- Takes the end of a brake cable's housing on a bicycle caliper and moves it up to make up for pad wear.
- Datum: the top face of the arm's boss; heights are along the cable.
- Below 0: a guide hole, 6.2 x 5 mm with rounded corners, down to about -5.5 mm, and a wider recess below it. Nothing may hang lower than -16 mm.
- 0 to 7.5 mm: a hand wheel threaded M6 x 1, which rests on the boss and drives this piece.
- On top: a 5.7 mm ferrule. A 1.6 mm wire runs through the middle.
- Lift needed: 7 mm, without turning.
- Load: 800 N downward from the ferrule.
- Rain and salt.
- 100,000 a year.

Sliding without turning calls for flats. An M6 thread is milled to 4.8 mm across, leaving 0.1 mm a side in the 5 mm guide, with enough thread on the round sides for the wheel. The tip is at -14 mm, so at 7 mm of lift the flats still fill the whole guide.

The cup starts at 7.7 mm, just clear of the wheel. It is 7.8 mm across and bored 5.8 mm wide and 6 mm deep for the ferrule, which leaves a 1 mm wall. A cone leads the wire into a 2.5 mm bore.

The thinnest full ring is the 4.6 mm thread relief under the cup: 800 N on 11.7 mm² is 68 MPa. Free-cutting brass carries that, turns quickly from bar and doesn't rust in the thread. It is nickel plated.

The model, in FreeCAD:

```python
"""Adjuster screw."""

import FreeCAD as App
import Part
from FreeCAD import Vector
from math import cos, radians, sin, tan

M6 = 6
ADJ_TIP = -14
ADJ_THREAD_END = 6.2
ADJ_NECK_D = 4.6
ADJ_FLATS = 4.8
FLATS_END = 7
ADJ_BORE = 2.5
CUP_D, CUP_Z, CUP_TOP, CUP_BORE, CUP_DEPTH = 7.8, 7.7, 16.7, 5.8, 6
CUP_ROUND = 0.8

floor = CUP_TOP - CUP_DEPTH

outside = Part.makePolygon([
    Vector(ADJ_BORE / 2, 0, ADJ_TIP),
    Vector(M6 / 2 - 0.7, 0, ADJ_TIP),
    Vector(M6 / 2, 0, ADJ_TIP + 0.7),
    Vector(M6 / 2, 0, ADJ_THREAD_END),
    Vector(ADJ_NECK_D / 2, 0, ADJ_THREAD_END),
    Vector(ADJ_NECK_D / 2, 0, CUP_Z),
    Vector(CUP_D / 2, 0, CUP_Z),
    Vector(CUP_D / 2, 0, CUP_TOP - CUP_ROUND),
])
rim = Part.Arc(
    Vector(CUP_D / 2, 0, CUP_TOP - CUP_ROUND),
    Vector(
        CUP_D / 2 - CUP_ROUND + CUP_ROUND * cos(radians(45)),
        0,
        CUP_TOP - CUP_ROUND + CUP_ROUND * sin(radians(45)),
    ),
    Vector(CUP_D / 2 - CUP_ROUND, 0, CUP_TOP),
).toShape()
inside = Part.makePolygon([
    Vector(CUP_D / 2 - CUP_ROUND, 0, CUP_TOP),
    Vector(CUP_BORE / 2, 0, CUP_TOP),
    Vector(CUP_BORE / 2, 0, floor),
    Vector(ADJ_BORE / 2, 0, floor - (CUP_BORE - ADJ_BORE) / 2 * tan(radians(20))),
    Vector(ADJ_BORE / 2, 0, ADJ_TIP),
])
profile = Part.Wire(outside.Edges + [rim] + inside.Edges)
screw = Part.Face(profile).revolve(Vector(0, 0, 0), Vector(0, 0, 1), 360)

flats_length = CUP_Z - ADJ_TIP
flats = [
    Part.makeBox(
        M6, M6, flats_length,
        Vector(-M6 / 2, side * (ADJ_FLATS + M6) / 2 - M6 / 2, FLATS_END - flats_length),
    )
    for side in (-1, 1)
]

result = screw.cut(flats)
Part.show(result)
```
